Design the left outside mirror of a 1:14 toy sports car. It is for looks only, but it is the widest point of the car and takes the first knock.

1. It is fixed in a slot through the door, 3.15 mm front to back and 3.75 mm high. The door is 3 mm thick there, with its outer face about 61 mm from the car's middle.
2. It may reach no more than 90 mm from the car's middle.
3. From behind it should look like a hollow housing; from ahead, smooth and rounded.
4. It must stand 5 N pushed forward or backward at its outer edge.
5. Gloss black, with no sharp edges, for children of six and up, indoors.
6. Yearly quantity: 100,000.

Gloss black ABS needs no paint, and the whole mirror is one injection moulding. The housing is an oval of 17 x 9 mm, 9 mm deep, which closes in a domed front. It is hollow from behind, with a wall of 1.3 mm at the rim and the front and 1.2 to 1.5 mm between them, so it looks right from behind and does not sink.

Plain edges would miss needs 3 and 5: a flat front of 8.5 x 4.5 mm would have a crease round it, the housing's rim and the stalk would have square edges, and so would the back end of the arm that joins them, which stands out about 0.6 mm under the housing. So the front is a dome. Only a flat of about 1.3 x 0.7 mm is left at its tip, and the dome meets it at under 10 degrees, too blunt an edge to feel. The edges of the arm's end and of the stalk are rounded by 0.3 mm, and the corners of the stalk's outline by 0.5 mm. The rim's edges are bevelled at 45 degrees, by about 0.3 mm outside and inside, which leaves only blunt corners of about 135 degrees. The stalk's edges are round in the door's slot too, where the glue fills the corners.

The stalk is 3 mm by 3.6 mm where it fills the door's slot, and passes just through the 3 mm wall to give the glue its full depth. Outside, it rises, and a short arm runs back from its top to the housing, whose middle sits about 8 mm above the slot. The outer edge is 80.5 mm from the car's middle.

The stalk's top stands out 0.5 mm past the arm, with the housing behind it, so a mould that only opens front to back would trap the part. The mould must open up and down, with a slide from behind for the hollow.

The stalk is the weak place. Where it slopes it is about 3 x 3.1 mm, less its rounded edges, and 5 N at the outer edge, 18 mm away, bends it with 90 N mm: about 20 MPa. The push also passes 9 mm from the slope's axis and twists it with 45 N mm: about 7.6 MPa of shear, which makes some 24 MPa together. ABS yields near 40 MPa, so it stands the 5 N, but a knock of 8.4 N could bend it for good.

The model, in CadQuery:

```python
"""Left mirror."""

import math
import cadquery as cq

MIRROR_AT = (82, 245)
MIRROR = (72, 252.8), (17, 9), -0.08  # its middle, size and lean
MIRROR_Y = (97, 88)
FULL = 0.03  # makes the housing a little fuller than half an ellipsoid
ROUND, STALK_CORNER = 0.3, 0.5  # radii of the edges and of the stalk's outline; the first is the rim's bevel too


def mirror_form(depth):
    """The housing's outside (depth 0), or its hollow; the ovals lie evenly on a smooth curve, so that the loft doesn't bulge."""
    back, front = MIRROR_Y[0] + (0.5 if depth else 0), MIRROR_Y[1] + depth
    (x, z), (w, h), lean = MIRROR
    rings = []
    for k in range(12):
        t = math.radians(90 - 86 * k / 11)  # from the rim nearly to the tip
        f = (1 + FULL) * math.sin(t) + FULL * math.sin(3 * t)
        y = back - (back - front) * ((1 + FULL) * math.cos(t) - FULL * math.cos(3 * t))
        rings.append(cq.Wire.makeEllipse(
            f * (w / 2 - depth), f * (h / 2 - depth),
            cq.Vector(x, y, z), cq.Vector(0, 1, 0), cq.Vector(1, 0, lean)))
    return cq.Workplane(obj=cq.Solid.makeLoft(rings))


def rim_cone(less, way, y0, y1):
    """An oval cone of 45 degrees, that much inside the housing's outline at the rim; it widens backward (1) or forward (-1)."""
    (x, z), (w, h), lean = MIRROR
    rings = []
    for y in (y0, y1):
        grow = way * (y - MIRROR_Y[0]) - less
        rings.append(cq.Wire.makeEllipse(
            w / 2 + grow, h / 2 + grow,
            cq.Vector(x, y, z), cq.Vector(0, 1, 0), cq.Vector(-1, 0, -lean)))  # its seam lies opposite the housing's
    return cq.Workplane(obj=cq.Solid.makeLoft(rings, True))


my, mz = MIRROR_AT
back, front = MIRROR_Y
stalk = [(57.5, mz - 1.8), (62.5, mz - 1.8), (68.6, mz + 5), (68.6, mz + 9), (64.8, mz + 9), (64.8, mz + 5.6), (61.5, mz + 1.8), (57.5, mz + 1.8)]
post = (
    cq.Workplane("XZ", origin=(0, my + 1.5, 0))
    .polyline(stalk).close()
    .extrude(3)
    .edges("|Y").fillet(STALK_CORNER)
    .faces("|Y").edges().fillet(ROUND)
)

# the arm narrows toward the stalk, with 2 degrees of draft
length = front + 4.5 - (my - 1.2)
less = length * math.tan(math.radians(2))
wide_end = cq.Sketch().rect(3.4, 3.8).vertices().fillet(1)
narrow_end = cq.Sketch().rect(3.4 - 2 * less, 3.8 - 2 * less).vertices().fillet(1 - less)
arm = (
    cq.Workplane("XZ", origin=(66.7, front + 4.5, mz + 6.9))
    .placeSketch(wide_end, narrow_end.moved(cq.Location(cq.Vector(0, 0, length))))
    .loft(ruled=True)
    .faces(">Y").edges().fillet(ROUND)
)

result = (
    mirror_form(0)
    .intersect(rim_cone(ROUND, -1, front - 1, back + 0.5))  # bevels the rim outside
    .union(arm)
    .union(post)
    .cut(mirror_form(1.3))
    .cut(rim_cone(1.3 - ROUND, 1, back - 1, back + 0.5))  # and inside
)
```
